This part takes the torque of a robot joint's reducer to the next link. Datum: the next link's end face on the joint axis, z toward the reducer.

- Next link: Ø142 socket, 12.5 mm deep; twenty radial M4 at z = −5.5; a 4.02 mm slot for a Ø4 dowel.
- Reducer: output ring with its face at z = 11, Ø110 outside, sixteen M5 threads on Ø100, 14 mm deep. Its grease must stay in. The parts turning inside it need Ø81 down to z = 5.5.
- Joint housing: ends at z = 3. Its lip seal runs on Ø140 from z = 3.5 to 7.5.
- Cover ring in the gap between link and housing: bore Ø145.2.
- Motor shaft: its Ø35 nose ends at z = 1.5 and turns inside a 35 × 42 × 4 seal that this part holds.
- Cable tube: Ø27.8 at its end, bore Ø26, held by this part and stopped at z = −11.
- Load: 459 N m peak, as torque or bending.
- 800 a year.

Nearly every interface is round and shares one axis, so the flange is turned from 6061 and then drilled.

A 2 mm deep register centres it on the reducer's ring. Sixteen M5 carry 459 / (16 × 0.05) = 574 N each, by friction, through 12 mm of metal. Their heads lie in a dish on the link's side, between the spigot and a central boss, so they take no extra length. An O-ring groove inside the screws keeps the grease in.

The spigot is Ø141.9 and 12 mm long, with a 7 mm wall for the radial threads. In bending the worst of these screws sees about 2 × 459 / (20 × 0.071) = 646 N.

The middle does two jobs. One end holds the shaft's seal. The other takes the cable tube as a press fit, against a 1 mm lip that fixes its depth.

The land for the housing's seal is Ø140, fine-turned and hard anodised, since bare aluminium would soon wear under a lip with dust on it.

The part in CadQuery (millimetres):

```python
"""Large output flange. The brief's z = 0 is z = -93 here; z points the same way."""

import cadquery as cq

CLEARANCE = {3: 3.4, 4: 4.5, 5: 5.5, 6: 6.6, 8: 9, 10: 11}
LEAD = 0.5  # lead-in chamfer of seats and spigots
WIDE_PLAY = 0.05
PRESS, SLIDE = 0.01, 0.01  # on the radius: off the seats of dowels and bearings that are pressed in, and on to those that slide
SPIGOT_WALL = 7  # under the radial screws
SEAL_W, SEAL_LIP = 4, 3.5
SEAM_PLAY = 0.3  # between a seam ring and the housing that turns over it
SEAM_SEAL = 4
SEAL_SEAT = (1, 4.5)
TUBE_WALL = 1
TUBE_SKIM = 0.1
ORING_GROOVE = (1.5, 0.8)

# Origin: where the branch crosses the axis; +z to the cap, +x along the branch.
housing_r = 78
wall = 5
out = 90  # to the housing's output end
gap = 3  # seam between two links
band = 11
spigot_l = 12
radial = (4, 12, 20)  # screws under the band: thread, length, count
pin = 4  # the seam's dowel
gear_sunk = 8  # from the output end to the circular spline
spline_r = 55
spline_screws = (5, 25, 16, 50)  # thread, length, count, radius
flex_r = 40.5
nut = (1.5, 4)  # pitch, height
nose_r = 17.5  # the shaft's end in the inner seal
tube_r = 14

radial_z = band / 2  # the radial screws, below the socket's face
bore_r = housing_r - wall
socket_r = bore_r - 2
collar_r = bore_r - 0.5
face = -out - gap  # where the next link begins
spline_z = gear_sunk - out
thread_z = spline_z - nut[1] - 0.5
hub_z = thread_z - 1
shaft_end = hub_z - SEAL_W
floor_z = face - 1
boss_r = nose_r + SEAL_LIP + 3
tube_end = face - spigot_l + 1
opening_r = tube_r - TUBE_WALL  # in the board and the output flange
mouth_r = bore_r + SEAL_SEAT[0]
land_r = mouth_r - SEAM_SEAL
spline_oring_r = spline_screws[3] - spline_screws[0] / 2 - 2  # inside the ring of screws


def turned(*points):
    """A turned piece from the (r, z) corners of its half section."""
    return cq.Workplane("XZ").polyline(points).close().revolve(360, (0, 0), (0, 1))


def radial_hole(d):
    """A hole along +x through the spigot's wall."""
    return (
        cq.Workplane("YZ", origin=(socket_r - SPIGOT_WALL - 1, 0, face - radial_z))
        .circle(d / 2)
        .extrude(SPIGOT_WALL + 1)
    )


def make_output_flange():
    """Its boss takes the inner seal, and the cable tube against a lip. The seam's seal runs on its land, which is fine-turned and hard anodised."""
    d, _, count, r = spline_screws
    end, collar_top = face - spigot_l, 6 - out
    spigot = socket_r - WIDE_PLAY
    tube = tube_r - TUBE_SKIM - 2 * PRESS
    seal = nose_r + SEAL_LIP
    spline_seat = spline_r + SLIDE

    flange = turned(
        (opening_r, end),
        (spigot - LEAD, end),
        (spigot, end + LEAD),
        (spigot, face),
        (collar_r, face),
        (collar_r, -out - SEAM_PLAY),
        (land_r, -out - SEAM_PLAY),
        (land_r, collar_top - 1),
        (land_r - 1, collar_top),
        (spline_r + 2, collar_top),
        (spline_r + 2, spline_z + 2),
        (spline_seat + 0.3, spline_z + 2),
        (spline_seat, spline_z + 2 - 0.3),
        (spline_seat, spline_z),
        (flex_r, spline_z),
        (flex_r, hub_z),
        (seal + LEAD, hub_z),
        (seal, hub_z - LEAD),
        (seal, shaft_end),
        (nose_r + 1, shaft_end),
        (nose_r + 1, shaft_end - 1),
        (tube + LEAD, shaft_end - 1),
        (tube, shaft_end - 1 - LEAD),
        (tube, tube_end),
        (opening_r, tube_end),
    )

    # The room for the spline screws' heads, between the boss and the spigot.
    dish = socket_r - SPIGOT_WALL
    flange = flange.cut(turned(
        (boss_r, end),
        (dish + LEAD, end),
        (dish, end + LEAD),
        (dish, floor_z),
        (boss_r, floor_z),
    ))

    width, depth = ORING_GROOVE
    oring_groove = (
        cq.Workplane("XY", origin=(0, 0, spline_z - depth))
        .circle(spline_oring_r + width / 2)
        .circle(spline_oring_r - width / 2)
        .extrude(depth)
    )
    screw_holes = (
        cq.Workplane("XY", origin=(0, 0, floor_z))
        .polarArray(r, 180 / count, 360, count)
        .circle(CLEARANCE[d] / 2)
        .extrude(spline_z - floor_z)
    )
    flange = flange.cut(oring_groove).cut(screw_holes)

    # The threads of the radial screws and the dowel's seat.
    thread = radial_hole(radial[0])
    for k in range(radial[2]):
        flange = flange.cut(thread.rotate((0, 0, 0), (0, 0, 1), (k + 0.5) * 360 / radial[2]))
    return flange.cut(radial_hole(pin - 2 * PRESS))


result = make_output_flange()
```
